- Lower half of a toy drone's battery bay. It frames the opening through which the pack is changed, and carries the removable door.
- Datum: the craft's axis; heights from the ground; front is -y.
- Frame above: bay walls 22.6 x 48.4 mm outside, ending at 24.4. Bosses at the same height, with 1.1 holes, at (0, -27.6), (0, 28.4) and (±13.3, 7.5).
- Pack: 20 x 37 x 7.5, centred at y = 1.2, bottom at 20.3. Its leads need 5.6 in front of it.
- Door: 1.0 thick, from 19.3 up; 20.6 wide, from y = -20.55 to 23.2, with a round lug of 6.2 about its screw. A tongue 12 wide hooks in at the front, from 20.45 up, reaching y = -23.2. An M2 screw at (0, 23.3), tip at 23.7, has a 4.0 retaining clip up to 20.8 and needs a steel thread.
- In a fall the pack loads the door with 20 N, about half at each end.
- 100,000 a year, in moulds without slides.

This is a frame more than a cover: 0.8 mm PP walls continue the bay down to 19.3, with lugs for four screws into the bosses.

At the front the tongue rests on a sill 2.7 mm deep and 1 mm thick. With 10 N on its edge, over the tongue's 12 mm, it sees 6 x 10 x 2.7 / 12 = 13.5 MPa, which PP can take. Two gussets lead that load to the nose screw.

At the rear a boss holds a steel M2 nut, pressed into a hexagon of 4.05 mm with a thin crush rib on each flat, 3.75 mm across opposite ribs. The pocket opens upward, so the screw pulls the nut onto a 0.8 mm floor, not out of its seat. Under that floor is a recess for the clip. An ISO 4032 nut may measure 3.82 to 4.00 mm across flats, so a small one would lie 0.13 mm loose in a plain hexagon of 3.95 mm and could drop out before the cover is on the frame. The ribs grip the smallest nut by 0.07 mm and the largest by 0.25 mm, and the hexagon's flats keep either from turning.

Four ribs stop the pack with 0.5 mm of play at each end, and keep the room in front free for its leads. Their tips rise 1.2 mm above the walls and locate the cover sideways between the frame's walls, which are 21.1 mm apart inside, with 0.35 mm of play in all. Along the craft only the screws place it.

The part in CadQuery (millimetres):

```python
"""Belly cover."""

import math
import cadquery as cq

WALL = 0.8  # PP mouldings
LEAD_IN = 0.3
NOSE_W, NOSE_Y = 9.6, 29.7
BOSS_D = 3.0
CLEAR_D = 1.6
BAY_W, BAY_L, BAY_Z, BELLY_Z = 22.6, 48.4, 24.4, 19.3
POST_X, POST_Y, NOSE_BOSS_Y, REAR_BOSS_Y = 13.3, 7.5, 27.6, 28.4
BELLY_SCREWS = [(0, -NOSE_BOSS_Y), (0, REAR_BOSS_Y), (POST_X, POST_Y), (-POST_X, POST_Y)]
GUSSET_X, GUSSET_L, GUSSET_H = 2.4, 4.0, 2.6  # under the nose
BATTERY_L = 37.0
BATTERY_Y = 1.2
DOOR_T = 1.0
DOOR_PLAY = 0.15
SILL = 2.7
BATTERY_Z, BATTERY_PLAY, STOP_W = BELLY_Z + DOOR_T, 0.5, 2.0
SILL_Y = WALL + SILL - BAY_L / 2
DOOR_SCREW = (0, 23.3)
DOOR_BOSS_D = 6.2
DOOR_CLEAR_D = 2.2
CLIP_D = 4.0
CLIP_ROOM = 0.7
NUT_AF, NUT_H, NUT_PLAY = 4.0, 1.6, 0.05
NUT_GRIP, NUT_RIB_R = 3.75, 0.25  # across opposite crush ribs, for nuts of 3.82 to 4.00
NUT_Z = BATTERY_Z + CLIP_ROOM + WALL


def turned(points):
    """A body of revolution from (radius, height) corners."""
    return cq.Workplane("XZ").polyline(points).close().revolve(360, (0, 0), (0, 1))


height, inner_w, inner_l = BAY_Z - BELLY_Z, BAY_W - 2 * WALL, BAY_L - 2 * WALL
ledge = BATTERY_Z + 0.05
top = cq.Workplane("XY", origin=(0, 0, BAY_Z))

belly = (
    top.sketch().rect(BAY_W, BAY_L).vertices().fillet(0.6).finalize()
    .extrude(-height, taper=0.6)
)
nose = (
    top.center(0, -(NOSE_Y + BAY_L / 2 - 1) / 2)
    .rect(NOSE_W, NOSE_Y - BAY_L / 2 + 1)
    .extrude(-WALL)
    .edges("|Z").fillet(0.9)
)
belly = belly.union(nose)
for x, y in BELLY_SCREWS[1:]:
    lug_d = BOSS_D + (1 if x else 2.4)
    centre, angle = ((x - math.copysign(2, x), y), 0) if x else ((x, y - 2), 90)
    belly = belly.union(top.pushPoints([centre]).slot2D(4 + lug_d, lug_d, angle).extrude(-WALL))
belly = belly.cut(top.pushPoints(BELLY_SCREWS).circle(CLEAR_D / 2).extrude(-WALL))
belly = belly.cut(top.rect(inner_w, inner_l).extrude(-height, taper=0.6))

# The door's tongue lies on the sill at the front, whose load two gussets take to the nose's screw
belly = belly.union(
    cq.Workplane("XY", origin=(0, SILL_Y - (SILL + 0.2) / 2, BELLY_Z))
    .box(inner_w + 0.2, SILL + 0.2, DOOR_T, centered=(True, True, False))
)
wall, plate = WALL / 2 - BAY_L / 2, BAY_Z - WALL
for sx in (1, -1):
    belly = belly.union(
        cq.Workplane("YZ", origin=(sx * GUSSET_X, 0, 0))
        .polyline([(wall, plate), (wall - GUSSET_L, plate), (wall, plate - GUSSET_H)])
        .close()
        .extrude(WALL / 2, both=True)
    )

# Stops for the battery and the door, which also locate the cover sideways in the frame
between = BATTERY_L + 2 * BATTERY_PLAY + WALL
belly = belly.union(
    cq.Workplane("XY", origin=(0, BATTERY_Y, ledge))
    .rarray(inner_w - STOP_W + 0.4, between, 2, 2)
    .rect(STOP_W + 0.4, WALL)
    .extrude(BAY_Z - ledge, taper=0.5)
)
belly = belly.union(
    cq.Workplane("XY", origin=(0, BATTERY_Y, BAY_Z))
    .rarray(inner_w - STOP_W + 0.05, between, 2, 2)
    .rect(STOP_W - 0.3, WALL - 0.08)
    .extrude(1.2, taper=3)
)

# Boss for the door's screw: a notch for the door's lug, room for the clip, and the nut's pocket, open toward the frame
r, room, hole = DOOR_BOSS_D / 2, CLIP_D / 2 + 0.25, DOOR_CLEAR_D / 2
boss = turned([(0, BATTERY_Z), (r, BATTERY_Z), (r + 0.02, NUT_Z), (r + 0.02, BAY_Z), (0, BAY_Z)])
bore = turned([(0, BELLY_Z), (r + DOOR_PLAY, BELLY_Z), (r + DOOR_PLAY, BATTERY_Z), (room, BATTERY_Z), (room, BATTERY_Z + CLIP_ROOM),
               (hole + LEAD_IN, BATTERY_Z + CLIP_ROOM), (hole, BATTERY_Z + CLIP_ROOM + LEAD_IN), (hole, NUT_Z), (0, NUT_Z)])
across_corners = 1 / math.cos(math.pi / 6)  # of a hexagon 1 across its flats
pocket = (
    cq.Workplane("XY", origin=(*DOOR_SCREW, NUT_Z))
    .polygon(6, (NUT_AF + NUT_PLAY) * across_corners)
    .workplane(offset=NUT_H)
    .polygon(6, (NUT_AF + NUT_PLAY) * across_corners)
    .workplane(offset=BAY_Z - NUT_Z - NUT_H)
    .polygon(6, (NUT_AF + LEAD_IN) * across_corners)
    .loft(ruled=True)
)
belly = belly.union(boss.translate((*DOOR_SCREW, 0))).cut(bore.translate((*DOOR_SCREW, 0))).cut(pocket)

# A crush rib in the middle of each of the pocket's flats, with a lead-in at its top
rib = turned([(0, NUT_Z - 0.1), (NUT_RIB_R + 0.01, NUT_Z - 0.1), (NUT_RIB_R, NUT_Z + 1), (0, NUT_Z + NUT_H)]).val()
ribs = (
    cq.Workplane("XY", origin=(*DOOR_SCREW, 0))
    .polarArray(NUT_GRIP / 2 + NUT_RIB_R, 30, 360, 6, rotate=False)
    .eachpoint(lambda loc: rib.moved(loc), useLocalCoordinates=True)
)
belly = belly.union(ribs)

result = belly
```
